- First segment of a robot finger, between palm and fingertip. It bends 0 to 85° towards the palm.
- Datum: knuckle axis, finger straight. The knuckle is a 3 mm pin in a palm slot 14.5 mm wide.
- Push rod: an eye 8.3 mm wide on a 2 mm pin, 8.5 mm from the datum, at the back and 42.5° above level.
- Fingertip: a tongue 8.3 mm wide on a 2 mm pin, 38 mm below the datum.
- A steel link, 3 × 1.5 mm, runs through the finger's middle, from the palm side above the knuckle to the back of the fingertip joint. It must stay free.
- A rubber grip pad, 11 × 8 × 1.5 mm, is glued on the palm side, centred 20 mm down.
- Torque at the knuckle: 0.3 N m rated, 0.6 N m peak.
- 240 a year.

Rod, link and tongue all work in the middle, so the finger becomes two side plates with as little as possible between them. The plates are 2.6 mm thick and 14 mm apart outside, which leaves an 8.8 mm gap for the 8.3 mm eyes.

Two bridges join them. The one at the back lies 10 to 25 mm down; the one on the palm side, 16 to 27 mm down, also backs the grip pad. The link passes between them.

Printing in PA12 powder makes plates, bridges and rod lever in one piece without tooling. At 0.6 N m the narrowest part below the knuckle, 8 mm deep, bends at 600/(2 × 2.6 × 8²/6) = 11 MPa, about a quarter of what PA12 stands.

At both ends of travel the rod's lever is down to 8.5 × cos 42.5° = 6.3 mm, so it pushes with 0.6/0.0063 = 95 N, or 9 MPa on the pin holes. All holes are 0.25 mm over their pins, since printed holes vary.

CAD program (CadQuery, mm):

```python
"""Finger."""

import math
import cadquery as cq

FINGER_W = 14
FINGER_CHEEK = 2.6
PHALANX = 38
FINGER_LEVER = 8.5
LEVER_LEAD = 42.5
KNUCKLE_PIN = 3
LINK_PIN = 2
PLAY = 0.25
PHALANX_SIDE = [(-4, 4, 4), (-4, -8, 3), (-7, -14, 4), (-7, -27, 3), (-5, -31, 3), (-5, -43, 5), (5, -43, 5), (5, -37, 2), (7, -33, 4), (7, -8, 5), (4, -2, 0), (4, 4, 4)]


def outline(workplane, corners):
    """A closed wire through corners (x, y, radius)."""
    points, runs = [cq.Vector(x, y) for x, y, _ in corners], []
    for k, (point, (_, _, radius)) in enumerate(zip(points, corners)):
        if not radius:
            runs.append((point,))
            continue
        back = (points[k - 1] - point).normalized()
        on = (points[(k + 1) % len(points)] - point).normalized()
        half = back.getAngle(on) / 2
        run = radius / math.tan(half)
        middle = point + (back + on).normalized() * (radius / math.sin(half) - radius)
        runs.append((point + back * run, middle, point + on * run))
    last = runs[0][0]
    wire = workplane.moveTo(last.x, last.y)
    for run in runs:
        if (run[0] - last).Length > 1e-6:
            wire = wire.lineTo(run[0].x, run[0].y)
        if len(run) == 3:
            wire = wire.threePointArc((run[1].x, run[1].y), (run[2].x, run[2].y))
        last = run[-1]
    return wire.close()


def lever(workplane, hub, boss, length):
    """A round hub at the origin and a round boss at y = length, joined by tangents."""
    lean = math.asin((hub - boss) / length)
    c, s = math.cos(lean), math.sin(lean)
    return (
        workplane.moveTo(hub * c, hub * s)
        .lineTo(boss * c, length + boss * s)
        .threePointArc((0, length + boss), (-boss * c, length + boss * s))
        .lineTo(-hub * c, hub * s)
        .threePointArc((0, -hub), (hub * c, hub * s))
        .close()
    )


def polar(radius, angle):
    """A point at that angle from straight down, toward +x."""
    return radius * math.sin(math.radians(angle)), -radius * math.cos(math.radians(angle))


FINGER_GAP = FINGER_W / 2 - FINGER_CHEEK
LEVER_EYE = polar(FINGER_LEVER, 90 + LEVER_LEAD)

# A finger's body at full width, with the lever that the push rod is pinned to; the gap between its side plates is cut afterwards.
back_side = cq.Workplane("XZ", origin=(0, FINGER_W / 2, 0))
body = outline(back_side, PHALANX_SIDE).extrude(FINGER_W)
arm = (
    lever(cq.Workplane("XZ", origin=(0, FINGER_W / 2, 0)), 3.8, 2.8, FINGER_LEVER)
    .extrude(FINGER_W)
    .rotate((0, 0, 0), (0, 1, 0), 90 - LEVER_LEAD)
)

gap = (
    cq.Workplane("XZ", origin=(0, FINGER_GAP, 0))
    .polyline([(-20, 20), (20, 20), (20, -10), (5, -10), (5, -25), (20, -25), (20, -60), (-20, -60), (-20, -27), (-5, -27), (-5, -16), (-20, -16)])
    .close()
    .extrude(2 * FINGER_GAP)
)

pins = (
    cq.Workplane("XZ", origin=(0, FINGER_W, 0))
    .pushPoints([LEVER_EYE, (0, -PHALANX)])
    .circle((LINK_PIN + PLAY) / 2)
    .extrude(2 * FINGER_W)
)
knuckle = (
    cq.Workplane("XZ", origin=(0, FINGER_W, 0))
    .circle((KNUCKLE_PIN + PLAY) / 2)
    .extrude(2 * FINGER_W)
)

result = body.union(arm).cut(knuckle).cut(gap).cut(pins)
```
